A contactor's housing needs a front cover between its two terminal guards, whose edges lie 20.35 mm above and below the centre line. Positions count from the axis of the moving coupling and depths from the housing's flat front. The coupling, 12.8 x 7.7 mm, stands 6.7 mm out and sinks 5.5 mm on closing; a 6.2 mm square flag, 16.5 mm to the right, must stay visible. An add-on contact block, not yet designed, will slide on from above, lock there and follow the coupling. Screwdrivers reach two terminals 26.8 mm to the right, 21 mm up and down. The housing, which runs from 22.2 mm left to 33.8 mm right, offers four beads: inner faces 19.45 mm to each side, 16.3 to 23.2 mm up and down, rear faces 8.8 mm deep. There should be room for a label, and the cover must come off for service.

The cover has to snap on and off, so it is moulded in unfilled PA6 V0, which bends further than a glass-filled grade. It is a plate of 55.2 x 40.4 x 1.7 mm with four barbed legs. Each leg is 1.4 mm thick, about 9 mm long to its barb, and overlaps its bead by 0.5 mm. The strain on snapping in is 1.5 x 1.4 x 0.5 / 9² = 1.3%. No tool reaches the legs once the cover is on, and barbs with faces square to the pull would lock it for good. So these faces slope at 45° over the whole 0.5 mm overlap, and a firm pull bends the legs inward. Bending one leg, 2.8 mm wide, takes 1000 to 3000 x 2.8 x 1.4³ x 0.5 / (4 x 9³) = 1.3 to 4 N, from moist to dry PA6. With a friction of 0.3 the four let go at 4 x 1.3 / 0.7 = 7.4 times that, about 10 to 30 N. The add-on block will hang on the same legs, so its designer is asked to keep its forward pull, wires included, below 5 N, half of what the weakest legs hold.

An opening of 18.4 x 10.2 mm lets the coupling move freely, and a second window shows the flag. For the add-on block there are two hooks above the coupling, with 2.5 mm grooves in their outer sides. The grooves are open at the top and closed below, so the block slides down to a stop, and a window between the hooks takes its pawl. A 22 mm marker plate on a hollow foot carries the label. Notches in the edges clear the screwdrivers. Two slides form the undercuts of hooks, plate and barbs.

The model, in build123d:

```python
"""Cover.

x counts to the right from the housing's middle, so the coupling's axis is at x = -5.8; y counts up from the centre line.
z counts toward the operator from the contactor's mounting face, so the housing's flat front is at z = 89.8.
"""

from build123d import *

WIDTH = 56
WALL = 1.8
DRAFT = 0.5
PLAY = 0.2
EDGE_R = 0.8
BLEND = 0.3
AXIS_X = -5.8
AUX_X = 21
BOTH = (1, -1)
TOP_Z = 89.8
FACE_Z = 91.5
HOOK_Z = 96.5
AUX_SCREW_Y = 21
BAY_Y = 16.8
BEAD_X = 19.45
BEAD_Z = 81
BARB = 0.5
LEG_T = 1.4
CATCH_Z = BEAD_Z - PLAY
FACE_X = 27.6
COVER_Y = 20.2
HOLE_D = 6.8
OPENING, PAWL_WINDOW, PAWL_Y = (18.4, 10.2), (6.4, 7), 10.1
HOOK_X, HOOK_Y, HOOK_STOP_Y, HOOK_LIP, HOOK_SLOT, TRACK = (5, 8.8), 14.2, 7.7, 1.6, 2.5, 0.3
MARKER_W, MARKER_Y = 22, (-6.9, -13.8)
FLAG_X = 10.7
FLAG = 6.2
FLAG_R = (1, 2.4)
CUT = Mode.SUBTRACT
ON_BASE = (Align.CENTER, Align.CENTER, Align.MIN)


def span(size, middle=0):
    return middle - size / 2, middle + size / 2


def side(sign, first, last, middle=0):
    return middle + sign * first, middle + sign * last


def block(x, y, z, mode=Mode.ADD, along="z", r=0, draft=DRAFT):
    """Extrudes a rectangle through the span named by along, narrowing by the draft as it goes."""
    plane, u, v, (start, stop) = {"x": (Plane.YZ, y, z, x), "y": (Plane.ZX, z, x, y), "z": (Plane.XY, x, y, z)}[along]
    with BuildPart(mode=Mode.PRIVATE) as prism:
        with BuildSketch() as outline:
            Rectangle(abs(u[1] - u[0]), abs(v[1] - v[0]))
            if r:
                fillet(outline.vertices(), r)
        extrude(amount=abs(stop - start), taper=draft)
    origin = plane.from_local_coords((sum(u) / 2, sum(v) / 2, start))
    add(Plane(origin, plane.x_dir, plane.z_dir * (stop - start)) * prism.part, mode=mode)


def snap_legs(y):
    """A pair of barbed legs over the span y; the barbs' catch faces slope at 45 degrees, so that a firm pull frees them."""
    outer, foot = BEAD_X - 0.1, CATCH_Z - 2
    with BuildPart(mode=Mode.PRIVATE) as legs:
        with BuildSketch(Plane.XZ):
            Polygon((outer - LEG_T - 0.1, TOP_Z), (outer - LEG_T, foot), (outer - PLAY, foot), (outer + BARB + 0.1, CATCH_Z - BARB),
                    (outer, CATCH_Z + 0.1), (outer, TOP_Z), align=None)
        extrude(amount=abs(y[1] - y[0]) / 2, both=True)
        mirror(about=Plane.YZ)
        block(span(WIDTH), span(abs(y[1] - y[0])), (TOP_Z, foot), Mode.INTERSECT)
    add(Pos(AXIS_X, sum(y) / 2) * legs.part)


def rounded_outline(corners):
    """A face from corners (x, y, radius)."""
    with BuildSketch(mode=Mode.PRIVATE) as outline:
        Polygon(*[(x, y) for x, y, _ in corners], align=None)
        for x, y, r in corners:
            if r:
                fillet(outline.vertices().sort_by_distance((x, y, 0))[0], r)
    return outline.sketch


with BuildPart() as cover:
    with Locations((0, 0, TOP_Z)):
        Box(2 * FACE_X, 2 * COVER_Y, FACE_Z - TOP_Z, align=ON_BASE)
    chamfer(cover.edges().group_by(Axis.Z)[-1].filter_by(Axis.Y), EDGE_R)
    # track and hooks for an add-on block
    for s in BOTH:
        block(span(TRACK, AXIS_X + s * (OPENING[0] - TRACK) / 2), (0, COVER_Y), (FACE_Z, FACE_Z - PLAY), CUT, draft=0)
        block(side(s, *HOOK_X, AXIS_X), (OPENING[1] / 2, HOOK_Y), (FACE_Z, HOOK_Z), r=BLEND)
        block(side(s, HOOK_X[1] - HOOK_LIP, OPENING[0] / 2, AXIS_X), (HOOK_Y, HOOK_STOP_Y), (FACE_Z, FACE_Z + HOOK_SLOT), CUT, "y")
    # marker plate on its hollow foot
    block(span(OPENING[0] - 2 * PLAY, AXIS_X), (-OPENING[1] / 2, MARKER_Y[1]), (FACE_Z, HOOK_Z))
    block(span(MARKER_W, AXIS_X), MARKER_Y, (FACE_Z + HOOK_SLOT, HOOK_Z), r=BLEND)
    block(span(OPENING[0] - 2 * (WALL + PLAY), AXIS_X), (MARKER_Y[0], MARKER_Y[1] + WALL), (TOP_Z, HOOK_Z - WALL), CUT, r=EDGE_R)
    # windows for the flag, the coupling and the add-on block's pawl
    with BuildSketch(Plane.XY.offset(TOP_Z)):
        with Locations((FLAG_X, 0)):
            half, (small, large) = FLAG / 2, FLAG_R
            add(rounded_outline([(-half, -half, small), (half, -half, small), (half, half, large), (-half, half, small)]))
        with Locations((AXIS_X, 0)):
            Rectangle(*OPENING)
        with Locations((AXIS_X, PAWL_Y)):
            Rectangle(*PAWL_WINDOW)
    extrude(amount=FACE_Z - TOP_Z, mode=CUT)
    with Locations(*[(AUX_X, s * AUX_SCREW_Y, FACE_Z) for s in BOTH]):
        CounterSinkHole(HOLE_D / 2, HOLE_D / 2 + BLEND, counter_sink_angle=90)
    for s in BOTH:
        snap_legs(side(s, BAY_Y + PLAY, COVER_Y - 0.4))

result = cover.part
```
